- Carries a machine's electrics, 3 kg, as one unit that draws out to the front.
- Datum: x from the machine's middle, y from its front edge.
- Rests on two bars, y 150 to 190 and 520 to 560; M4 threads at x ±99, y 170 and 540.
- Way out: 37 mm high above the bars, 646 wide. Tallest unit 30. Motors hang behind y 600.
- Threaded from below: 36 V supply (-185, 255), M4 at ±75, ±25; 24 V supply (225, 245), M3 at x ±27.5.
- With feet, M4: drives at x ±62 and ±186, y 500, holes x ±54; mains relay (105, 295), x ±30.
- With feet, M3: spindle drive (170, 375), y ±39; terminals (50, 210) and (-220, 385), x ±38; relays (-125, 360) and (-175, 345), y ±19; resistor (-240, 338), two holes at (-9, -10) and (9, 10) from there.
- Controller (0, 375), 8 above the bars: x 0 and ±75, y ±45.
- Earth point (125, 205). 300 a year.

Height decides this piece. A 2 mm sheet and a 30 mm supply leave 5 mm of the 37 mm way out, enough to lift the plate over the bars with its fastener heads. Edges folded down would use up that height. Folded up, they would stand beside the units and cost none, but the plate is stiff enough without them, so it stays flat: 610 x 405 mm.

Between the bars it spans 330 mm. Its own 3.9 kg and 3 kg of equipment make 68 N, which sags it about 0.4 mm.

Units with feet are screwed from above into self-clinching nuts, so nobody has to hold a nut underneath. The supplies have threads of their own and take plain holes. Six clinched standoffs carry the controller. All nuts lie between the two bars, so the plate rests flat.

Laser cutting makes the 39 round holes and the outline in one pass. Galvanised sheet needs no paint, so the earth stud and the metal cases meet bare zinc.

CAD program (build123d, mm):

```python
"""Electrical plate. Its plugs and its four screws are reached from above; unplugged and unscrewed, it draws out to the front"""

from build123d import *

SIDES = (-1, 1)
CLEAR = {2: 2.4, 3: 3.4, 4: 4.5, 5: 5.5, 6: 6.6, 8: 9}
CLINCH = {3: (4.2, 6.3, 1.5), 4: (5.4, 7.9, 2)}  # self-clinching nuts: hole, body, height
STANDOFF_HOLE = 4.2
STUD_HOLE = 4
SHEET_T = 2
FLOOR_MEMBER_Y = (170, 540)
TRAY_X = 305
TRAY_Y = (150, 555)
TRAY_SCREWS = [(x, y) for x in (-99, 99) for y in FLOOR_MEMBER_Y]
MOTOR_SUPPLY, MOTOR_SUPPLY_HOLES = (-185, 255), [(s * 75, t * 25) for s in SIDES for t in SIDES]
LOGIC_SUPPLY, LOGIC_SUPPLY_HOLES = (225, 245), [(s * 27.5, 0) for s in SIDES]
DRIVE_AT, DRIVE_HOLES = {"Y1": (-186, 500), "X": (-62, 500), "Z": (62, 500), "Y2": (186, 500)}, [(s * 54, 0) for s in SIDES]
SPINDLE_DRIVE, SPINDLE_DRIVE_HOLES = (170, 375), [(0, s * 39) for s in SIDES]
STRIP_AT, STRIP_HOLES = {"mains": (50, 210), "36 V": (-220, 385)}, [(s * 38, 0) for s in SIDES]
RELAY_AT, RELAY_HOLES = [(-125, 360), (-175, 345)], [(0, s * 19) for s in SIDES]
RESISTOR_AT, RESISTOR_HOLES = (-240, 338), [(s * 9, s * 10) for s in SIDES]
MAINS_RELAY_AT, MAINS_RELAY_HOLES = (105, 295), [(s * 30, 0) for s in SIDES]
EARTH_AT = (125, 205)
BOARD_AT = (0, 375)
BOARD_HOLES = [(s * 75, t * 45) for s in SIDES for t in SIDES] + [(0, t * 45) for t in SIDES]


def span(size, middle=0):
    return (middle - size / 2, middle + size / 2)


def area(u, v, radius=0, mode=Mode.ADD):
    """A rectangle of a sketch between two values on each axis."""
    with Locations((sum(u) / 2, sum(v) / 2)):
        w, h = abs(u[1] - u[0]), abs(v[1] - v[0])
        RectangleRounded(w, h, radius, mode=mode) if radius else Rectangle(w, h, mode=mode)


def discs(points, d, mode=Mode.SUBTRACT):
    with Locations(*points):
        Circle(d / 2, mode=mode)


def shifted(points, du, dv):
    return [(u + du, v + dv) for u, v in points]


TRAY_NUTS = {
    4: [p for at in DRIVE_AT.values() for p in shifted(DRIVE_HOLES, *at)] + shifted(MAINS_RELAY_HOLES, *MAINS_RELAY_AT),
    3: [p for at in STRIP_AT.values() for p in shifted(STRIP_HOLES, *at)] + [p for at in RELAY_AT for p in shifted(RELAY_HOLES, *at)] + shifted(RESISTOR_HOLES, *RESISTOR_AT) + shifted(SPINDLE_DRIVE_HOLES, *SPINDLE_DRIVE),
}

with BuildPart() as plate:
    with BuildSketch():
        area(span(2 * TRAY_X), TRAY_Y, 5)
        discs(TRAY_SCREWS + shifted(MOTOR_SUPPLY_HOLES, *MOTOR_SUPPLY), CLEAR[4])
        discs(shifted(LOGIC_SUPPLY_HOLES, *LOGIC_SUPPLY), CLEAR[3])
        discs(shifted(BOARD_HOLES, *BOARD_AT), STANDOFF_HOLE)
        discs([EARTH_AT], STUD_HOLE)
        for m, points in TRAY_NUTS.items():
            discs(points, CLINCH[m][0])
    extrude(amount=SHEET_T)

result = plate.part
```
